This is the upper plate of a caged four-rotor drone frame, and it carries the drives, boards and battery. From the plate's centre, x across, y forward, in mm: motors hang at (±147, ±107.5), turning 177.8 propellers, each on four M3 screws on a 16 to 19 circle, pulling 18 N up and to move under 1. M3 posts stand at (±55, ±179), (±55, ±56), (±228, ±39), (±136, 0), and 101 from each motor axis, at 0, 36.2 and 90° outward from x. There, bumpers with 2 mm studs 10 either side grip a 3 mm edge 6.5 outboard; each can push 650 N inward. Boards need M3 squares of 20, 25 and 30.5, and 85 x 34.4. Two 20 mm straps at y ±34 hold a pack against 32 N. Other M3 screws: (±17, −184), (±30, ±184), (±106, 0), (±166, 0). Used indoors; 100 a year, at low cost.

The bumpers fix the thickness at 3 mm, and everything else is an outline, so I rout it from one sheet without tooling. Low cost points to phenolic laminate.

Each propeller gets a 189 mm opening inside a 13 mm rim, with its outer posts on the rim's centreline. Three 8 mm spokes and a 12 mm one towards the centre hold each motor pad, with large blends at the roots. Radial slots cover the range of motor circles. Strap slots are 24 x 3.5 mm at x ±57. Window corners of 1.5 mm suit a 3 mm cutter.

The price shows in stiffness. With 4.5 N on each spoke, taken as 8 x 94.5 mm, and 10 GPa, the pad lifts 4.5 x 94.5³ / (12 x 10,000 x 18) = 1.8 mm, so the 1 mm limit is missed. The rim will hardly survive 650 N. For flight, the same outline must be cut in carbon laminate.

The model, in build123d:

```python
"""Top plate."""

import math
from build123d import *

ROTOR_X, ROTOR_Y = 147, 107.5  # rotor axes from the centre
GUARD_R, RIM_R = 94.5, 107.5  # 5.6 clear of a 177.8 mm propeller
DIAGONAL = math.degrees(math.atan2(ROTOR_Y, ROTOR_X))
PLATE_T = 3
END_Y, END_BLEND = 193.5, 200  # front and rear edge, and its blend into the rings
SIDE_X, SIDE_BLEND = 237.5, 120
PIP_R, PIP_HIGH = 2.5, 1.3  # pip at the middle of each side edge
CORNER_R = 1.5  # smallest inside corner
M3_CLEAR = 3.2
SIDE_WINDOW_X, SIDE_WINDOW_RING, SIDE_WINDOW_TIP_R, SIDE_WINDOW_R = 224, 102, 11, 8
WEB_WINDOW_X, WEB_WINDOW_W, WEB_WINDOW_L, WEB_WINDOW_R = 62.5, 36, 52, (8, 21)
INNER_POSTS = [(55, 179), (55, 56), (228, 39), (136, 0)]
RIM_POST_R, RIM_POST_ANGLES = (GUARD_R + RIM_R) / 2, (0, DIAGONAL, 90)
DETENT_D, DETENT_PITCH = 2, 20  # a hole on each side of a rim standoff locates its bumper
SPOKE_W, MAIN_SPOKE_W = 8, 12  # the main spoke runs to the deck
PAD_BLEND, ROOT_BLEND, MAIN_ROOT_BLEND = 31, 13, 22.5
MOTOR_BORE = 7
MOTOR_PCD = (16, 19)  # slots for the 16 x 19 and 19 mm M3 motor patterns
NOSE_Y, STACK_Y = 156, 94.5
BOARD_PATTERNS = [(NOSE_Y, 20, 20), (STACK_Y, 20, 20), (STACK_Y, 30.5, 30.5)]  # 20 and 30.5 mm flight and speed controllers
CARRIER_Y, CARRIER_W, CARRIER_L = 131.5, 34.4, 85  # 85 x 34.4 autopilot carrier
CENTRE_SQUARES, TURNED_SQUARE = (20, 30.5), 25  # flight controller at the centre, the 25 mm pattern turned 45 deg
LEAD_HOLE_D, DECK_HOLE_D, DECK_HOLE_Y = 9.5, 13, 35
MODULE_HOLES = [(28, 99), (37, 94), (32, 56), (19, 35)]  # spare holes for modules, front half
STAR_TIP, STAR_BASE, STAR_W = 5.5, 21, 18.5
DIAMOND = [(40.5, 179), (51, 168.5), (40.5, 152), (30, 168.5)]
WEB_TRIANGLE = [(111, 9.5), (111, -9.5), (121, 0)]
FRONT_WINDOWS = [[(0, 103), (9, 118.5), (-9, 118.5)], [(5.5, 60.5), (25.5, 60.5), (30, 71), (5.5, 71)]]
REAR_WINDOWS = [
    [(0, -82), (11, -60), (-11, -60)],
    [(0, -110.5), (-10, -122), (10, -122)],
    [(40.5, -75.5), (20, -93), (40.5, -93)],
    [(20, -96), (20, -112.5), (39, -112.5)],
    [(20, -122), (20, -138.5), (39, -122)],
]
STRAP_Y, STRAP_SLOT_W, STRAP_SLOT_L = 34, 3.5, 24
STRAP_X = 57  # the slots that the straps run through
NARROW_STRAP_X = (27, 39)  # slots for narrower packs
WEB_PORT = [(106, 0), (166, 0)]
TOP_END_PORT = [(30, 184)]
MOUNT_Y = -184
MOUNT_PITCH = 34
QUARTERS = [(1, 1), (-1, 1), (-1, -1), (1, -1)]


def fourfold(points):
    """Points of one quarter, with their mirror images in the other three."""
    return list(dict.fromkeys((sx * x, sy * y) for x, y in points for sx, sy in QUARTERS))


def rim_posts():
    """X, Y and outward direction of the twelve standoffs on the rims."""
    posts = []
    for sx, sy in QUARTERS:
        for angle in RIM_POST_ANGLES:
            dx, dy = sx * math.cos(math.radians(angle)), sy * math.sin(math.radians(angle))
            posts.append((sx * ROTOR_X + RIM_POST_R * dx, sy * ROTOR_Y + RIM_POST_R * dy, math.degrees(math.atan2(dy, dx))))
    return posts


ROTORS = fourfold([(ROTOR_X, ROTOR_Y)])
PLAIN_POSTS = fourfold(INNER_POSTS)
POSTS = [(x, y, 0) for x, y in PLAIN_POSTS] + rim_posts()
MOUNT_SCREWS = [(side * MOUNT_PITCH / 2, MOUNT_Y) for side in (1, -1)]


def rounded_window(corners):
    with BuildSketch() as window:
        with BuildLine():
            Polyline(*corners, close=True)
        make_face()
        fillet(window.vertices(), CORNER_R)
    return window.sketch


def plate_blank():
    """Four rings blended into one outline, with the side and web windows, the standoff and web port holes and the detents."""
    tip_angle = math.asin(ROTOR_Y / (SIDE_WINDOW_RING + SIDE_WINDOW_TIP_R))
    tip_x, tip_y = ROTOR_X + SIDE_WINDOW_RING * math.cos(tip_angle), ROTOR_Y - SIDE_WINDOW_RING * math.sin(tip_angle)
    corner_y = ROTOR_Y - math.sqrt(SIDE_WINDOW_RING**2 - (SIDE_WINDOW_X - ROTOR_X) ** 2)
    with BuildSketch() as side_window:
        with BuildLine():
            RadiusArc((tip_x, tip_y), (SIDE_WINDOW_X, corner_y), -SIDE_WINDOW_RING)
            mirror(about=Plane.XZ)
            RadiusArc((tip_x, tip_y), (tip_x, -tip_y), -SIDE_WINDOW_TIP_R)
            Line((SIDE_WINDOW_X, -corner_y), (SIDE_WINDOW_X, corner_y))
        make_face()
        fillet(side_window.vertices().group_by(Axis.X)[-1], SIDE_WINDOW_R)
    with BuildSketch() as web_window:
        with Locations((WEB_WINDOW_X, 0)):
            Rectangle(WEB_WINDOW_W, WEB_WINDOW_L, align=(Align.MIN, Align.CENTER))
        fillet(web_window.vertices().group_by(Axis.X)[0], WEB_WINDOW_R[0])
        fillet(web_window.vertices().group_by(Axis.X)[-1], WEB_WINDOW_R[1])
    with BuildSketch() as blank:
        Rectangle(2 * ROTOR_X, 2 * END_Y)
        Rectangle(2 * SIDE_X, 2 * ROTOR_Y)
        with Locations(*ROTORS):
            Circle(RIM_R)
        fillet([v for v in blank.vertices() if math.isclose(abs(v.Y), END_Y)], END_BLEND)
        fillet([v for v in blank.vertices() if math.isclose(abs(v.X), SIDE_X)], SIDE_BLEND)
        with Locations(*fourfold([(SIDE_X + PIP_HIGH - PIP_R, 0)])):
            Circle(PIP_R)
        fillet([v for v in blank.vertices() if math.isclose(abs(v.X), SIDE_X) and abs(v.Y) < PIP_R], CORNER_R)
        with PolarLocations(0, 2):
            add([side_window.sketch, web_window.sketch], mode=Mode.SUBTRACT)
        with Locations(*[(x, y) for x, y, _ in POSTS], *fourfold(WEB_PORT)):
            Circle(M3_CLEAR / 2, mode=Mode.SUBTRACT)
        with Locations(*[Location((x, y), turn) for x, y, turn in rim_posts()]), GridLocations(0, DETENT_PITCH, 1, 2):
            Circle(DETENT_D / 2, mode=Mode.SUBTRACT)
    return blank.sketch


def rotor_cutouts():
    """The four windows between the spokes of one ring and the motor's holes; +X points away from the deck."""
    with BuildSketch() as cutouts:
        Circle(GUARD_R)
        Rectangle(2 * RIM_R, SPOKE_W, mode=Mode.SUBTRACT)
        Rectangle(SPOKE_W, 2 * RIM_R, mode=Mode.SUBTRACT)
        Rectangle(RIM_R, MAIN_SPOKE_W, align=(Align.MAX, Align.CENTER), mode=Mode.SUBTRACT)
        roots = [Vector(v) for v in cutouts.vertices()]
        for root in roots:
            radius = PAD_BLEND if root.length < GUARD_R / 2 else MAIN_ROOT_BLEND if root.X < -GUARD_R / 2 else ROOT_BLEND
            fillet(cutouts.vertices().sort_by_distance(root)[0], radius)
        Circle(MOTOR_BORE / 2)
        with PolarLocations(sum(MOTOR_PCD) / 4, 4, start_angle=45):
            SlotCenterToCenter((MOTOR_PCD[1] - MOTOR_PCD[0]) / 2, M3_CLEAR)
    return cutouts.sketch


def top_plate_cutouts():
    rotor = rotor_cutouts()
    star_point = rounded_window([(STAR_TIP, 0), (STAR_BASE, -STAR_W / 2), (STAR_BASE, STAR_W / 2)])
    diamond, web_triangle = rounded_window(DIAMOND), rounded_window(WEB_TRIANGLE)
    deck_windows = [rounded_window(corners) for corners in FRONT_WINDOWS + REAR_WINDOWS]
    with BuildSketch() as cutouts:
        # Front right quarter, mirrored to the rear
        with Locations(Location((ROTOR_X, ROTOR_Y), DIAGONAL)):
            add(rotor)
        add(diamond)
        with Locations((0, NOSE_Y)), PolarLocations(0, 4):
            add(star_point)
        with Locations(*[(x, STRAP_Y) for x in (*NARROW_STRAP_X, STRAP_X)]):
            SlotOverall(STRAP_SLOT_L, STRAP_SLOT_W, rotation=90)
        with Locations((0, DECK_HOLE_Y)):
            Circle(DECK_HOLE_D / 2)
        with Locations((0, STACK_Y)):
            Circle(LEAD_HOLE_D / 2)
        for y, across, along in [*BOARD_PATTERNS, (CARRIER_Y, CARRIER_W, CARRIER_L)]:
            with Locations((0, y)), GridLocations(across, along, 2, 2):
                Circle(M3_CLEAR / 2)
        with Locations(*TOP_END_PORT):
            Circle(M3_CLEAR / 2)
        mirror(about=Plane.XZ)
        # What differs between front and rear
        add([web_triangle, *deck_windows])
        with Locations(*MODULE_HOLES, MOUNT_SCREWS[0]):
            Circle(M3_CLEAR / 2)
        mirror(about=Plane.YZ)
        # Flight controller patterns at the centre
        for side in CENTRE_SQUARES:
            with GridLocations(side, side, 2, 2):
                Circle(M3_CLEAR / 2)
        with PolarLocations(TURNED_SQUARE / math.sqrt(2), 4):
            Circle(M3_CLEAR / 2)
    return cutouts.sketch


blank, cutouts = plate_blank(), top_plate_cutouts()
with BuildPart() as plate:
    with BuildSketch():
        add(blank)
        add(cutouts, mode=Mode.SUBTRACT)
    extrude(amount=PLATE_T)

result = plate.part
```
